When a boat is pushed home, it tries to part a storage case's back panel from the level panel above the boat; this piece reinforces that seam from inside the corner. Both panels are PVC and offer flat bonding faces at 90°, each reaching 6.2 mm from the line where they would meet, which is the datum. Side walls close the corner with bonding faces 398.1 mm apart. Two dividers, 67 mm either side of the middle, have clipped corners whose 45° edges meet both bonding faces 6.2 mm from the datum. The boats' space below should stay as free as possible. The case is clear, must not hold charge on any surface and is wiped with isopropyl alcohol. Outside the bonding faces, both panels carry a dissipative layer that drains to ground. Six hundred pieces are needed each year.

A triangle fills the corner with the least intrusion and gives each panel a flat face to bond to. Legs of 6 mm use almost the whole width on offer. The sloping face then passes the dividers' clipped edges with 0.2 / √2 = 0.14 mm to spare, a gap that cement fills.

Clear PVC is the same plastic as the panels, so one solvent cement softens both sides of the seam. The section is constant, so the piece is sawn from extruded triangular rod and only its ends are faced, to 398.1 mm, so that they meet the side walls. Cutting it from sheet would mean machining a long slope on a piece too thin to hold well.

Plain PVC insulates. The open face therefore gets a conductive lacquer, 20 microns thick, after cementing; the bonded faces stay bare. The lacquer runs on across the cement at both long edges and 3 mm onto the panels' dissipative layer, because cut off from ground it would hold charge and could spark to a boat.

CAD program (FreeCAD, mm):

```python
"""Corner rod. Strengthens the seam under the rear edge of the top and of each shelf.

Drawn upside down: +Z points down in the case and -Y to its open front. The origin is on the datum, at mid-length.
"""

import FreeCAD as App
import Part
from FreeCAD import Vector

COLUMNS = 3
CUBBY = 129.5  # inside width and height; the label strip lowers the entry to 115
SHEET = 4.5  # bought within 0.2
ROD_LEG = 6  # triangular rod
LAND_DEPTH = 0.3
PITCH = CUBBY + SHEET
WIDTH = COLUMNS * PITCH + SHEET
LAND_SEAT = SHEET - LAND_DEPTH  # sheet left under a land, the shallow routed floor that a rod is bonded to
LAND_SPAN = WIDTH - 2 * LAND_SEAT  # of the strips and rods
ROD_SECTION = [(0, 0), (0, ROD_LEG), (-ROD_LEG, 0)]

points = [Vector(-LAND_SPAN / 2, y, z) for y, z in ROD_SECTION]
section = Part.Face(Part.makePolygon(points + points[:1]))
rod = section.extrude(Vector(LAND_SPAN, 0, 0))

result = rod
Part.show(result)
```
